Inside a flexible sports hand, something must stiffen the heel and palm and carry blows down to the wrist stud. This is that part, 400 a year.

Datum: centre of the wrist face, z toward the fingers, palm at −y.

- Stud: a 22 mm flange whose top is at z = 3, then a central 1/2-20 UNF thread up to z = 19, tightened to 25 N m.
- Rubber is cast all round and must not pull off. Its outside is 43 mm round at the wrist. The palm surface lies at y = −14 at z = 38, −5.5 at z = 52 and −3 at z = 68; the back is near y = +19 at z = 55.
- Leave 3 mm of rubber everywhere and 6 mm round the upper end. Stay below z = 65, since the knuckles bend at z = 72.

Loads toward +y: 267 N at z = 140, repeated; 2,000 N at z = 56 in a fall. Mass 60 g at most. Sweat must be expected if the skin is cut.

The palm surface closes in on the part as it rises, so the side view sets its shape: a foot 20 mm thick round the thread, a slope from z = 19 to 40, then a blade about 8 mm thick with a round nose ending at z = 60.

At z = 46 the 32 mm wide blade has W = 340 mm³ and sees at most 267 × 94 / 340 = 74 MPa. 6061-T6 tires from about 97 and yields at 240; the fall's peak, beside the upper side holes, is estimated at 125. Steel would weigh about 150 g; this weighs 52 g.

It is milled from flat bar as one outline through the full width, then anodised against sweat and primed for the rubber. Side edges rounded to 3 mm keep the foot's corners 3.7 mm inside the wrist.

Rubber keys through seven 5 mm holes, three in the nose, where the rubber still shares the bend, and four beside the thread, and a 6 mm cross hole near the neutral line.

The model, in build123d:

```python
"""Support core."""

import math
from functools import cache
from build123d import *

STUD_D = 12.7
FLANGE_T = 3
STUD_IN = 16  # the stud's thread goes this far into the core
DRILL_POINT = 140
CORE_W, CORE_T, CORE_TOP, CORE_EDGE_R = 32, 20, 60, 3  # its foot stands on the flange
SLOPE_Z, SLOPE_R = 19, 10  # the palm side slopes away behind the palm surface
BLADE_Y, BLADE_Z, BLADE_R = 3, 40, 20  # where the slope runs into the blade
NOSE_Y, NOSE_R = 8, 4  # the nose lies about midway between the palm surface and the back
TAP_DRILL_D, TAP_DEPTH, TAP_DRILL_DEPTH, TAP_MOUTH_D = 11.5, STUD_IN + 2, STUD_IN + 4, 13.5
ANCHOR_D = 5  # the rubber of palm and back joins through these holes; the blade, which bears the bend, is left whole
ANCHOR_Z, ANCHOR_PITCH, ANCHOR_COUNT = 55, 9, 3  # a row in the nose
FLANK_X, FLANK_Z = 11, (13, 21)  # and two either side of the stud
CROSS_D, CROSS_AT = 6, (4.5, 30)  # one hole from side to side, midway between slope and back, where a bend strains nothing
ANCHORS = [((k - (ANCHOR_COUNT - 1) / 2) * ANCHOR_PITCH, ANCHOR_Z) for k in range(ANCHOR_COUNT)]
FLANKS = [(side * FLANK_X, z) for side in (-1, 1) for z in FLANK_Z]
UP = (Align.CENTER, Align.CENTER, Align.MIN)


def tangent_to_nose(start, side):
    """Where a line from start touches the nose: on the palm's side (1) or on the back (-1)."""
    reach = Vector(NOSE_Y, CORE_TOP - NOSE_R) - Vector(start)
    lean = math.asin(NOSE_R / reach.length)
    return Vector(start) + reach.rotate(Axis.Z, side * math.degrees(lean)) * math.cos(lean)


def core_outline():
    """The core from the side: the foot, the slope behind the palm surface, the blade and its round nose."""
    heel, shoulder, waist = (CORE_T / 2, FLANGE_T), (-CORE_T / 2, SLOPE_Z), (BLADE_Y, BLADE_Z)
    with BuildSketch(Plane.YZ) as outline:
        with BuildLine():
            sides = Polyline(tangent_to_nose(heel, -1), heel, (-CORE_T / 2, FLANGE_T), shoulder, waist, tangent_to_nose(waist, 1))
            TangentArc(sides @ 1, sides @ 0, tangent=sides % 1)
        make_face()
        fillet(outline.vertices().sort_by_distance(shoulder)[0], SLOPE_R)
        fillet(outline.vertices().sort_by_distance(waist)[0], BLADE_R)
    return outline.sketch


def drilled(d, depth, mouth_d=None):
    """A blind hole along z, with its countersink and the drill's point."""
    sink = ((mouth_d or d) - d) / 2
    point = d / 2 / math.tan(math.radians(DRILL_POINT / 2))
    with BuildPart() as hole:
        with BuildSketch(Plane.XZ):
            Polygon((0, 0), *([(mouth_d / 2, 0)] if mouth_d else []), (d / 2, sink), (d / 2, depth), (0, depth + point), align=None)
        revolve(axis=Axis.Z)
    return hole.part


@cache
def core_blank():
    """The core as the rubber meets it."""
    outline = core_outline()
    with BuildPart() as core:
        extrude(outline, CORE_W / 2, both=True)
        fillet(core.faces().filter_by(Axis.X).edges().filter_by(lambda e: e.center().Z > FLANGE_T + 1), CORE_EDGE_R)
        with BuildSketch(Plane.XZ):
            with Locations(ANCHORS + FLANKS):
                Circle(ANCHOR_D / 2)
        extrude(amount=CORE_T, both=True, mode=Mode.SUBTRACT)
        with BuildSketch(Plane.YZ):
            with Locations(CROSS_AT):
                Circle(CROSS_D / 2)
        extrude(amount=CORE_W, both=True, mode=Mode.SUBTRACT)
    return core.part


blank, tap_hole = core_blank(), drilled(TAP_DRILL_D, TAP_DRILL_DEPTH, TAP_MOUTH_D)
with BuildPart() as core:
    add(blank)
    with Locations((0, 0, FLANGE_T)):
        add(tap_hole, mode=Mode.SUBTRACT)
        Cylinder(STUD_D / 2, TAP_DEPTH, align=UP, mode=Mode.SUBTRACT)

result = core.part
```
